A cover is needed over each roller bay of a machinery skate, to keep chips and fingers away from open gears and to come off for greasing them. Measured outwards from the side face of the skate's thick top plate, the bay's outer wall ends at 122 mm and the end walls at 128 mm, with their upper edges all at one height; the end walls are 12.7 mm thick, 408 mm apart over their outer faces, and have M4 threads in the middle of their level upper edges at 11 and 113 mm. The top plate stands 13 mm above those edges and the rollers run 17 mm below them, the cover carries no load, and 800 a year will do for left and right together.

With all its supports at one level and no load to carry, the cover can be a flat sheet. It is DC01, 1.9 mm thick, laser-cut with no bends and powder coated.

At 124 x 408 mm it leaves 1 mm beside the top plate, is flush with the outer faces of the end walls and reaches 3 mm past the outer wall. It lies well below the top plate's upper face, so a machine above won't catch it. Corners are rounded to 2 mm for the hands that lift it off.

Four 4.5 mm holes take the M4 screws, which are all that has to come out before greasing. The holes are not symmetrical across the width: they lie 52 and 50 mm from the middle. They are symmetrical along the length, so the same cover, turned half round, fits the other side.

The part in build123d (millimetres):

```python
"""Side cover. The origin is the middle of its underside, 63 mm out from the side face of the top plate; x points outwards."""

from build123d import *

WIDTH = 650  # of the skate, over both side covers
LENGTH = 408  # over the front and rear walls
WALL = 12.7
SHEET = 1.9
COVER_W = 124
COVER_SCREW_X = (211, 313)  # from the skate's middle, which is 200 inside the top plate's side face
COVER_SCREW_Y = LENGTH / 2 - WALL / 2
CLEAR = {3: 3.4, 4: 4.5, 5: 5.5, 8: 9, 10: 11, 12: 13.5}  # clearance holes to ISO 273

with BuildPart() as cover:
    with BuildSketch():
        RectangleRounded(COVER_W, LENGTH, 2)
        with Locations(*[(x - (WIDTH - COVER_W) / 2, s * COVER_SCREW_Y) for x in COVER_SCREW_X for s in (-1, 1)]):
            Circle(CLEAR[4] / 2, mode=Mode.SUBTRACT)
    extrude(amount=SHEET)

result = cover.part
```
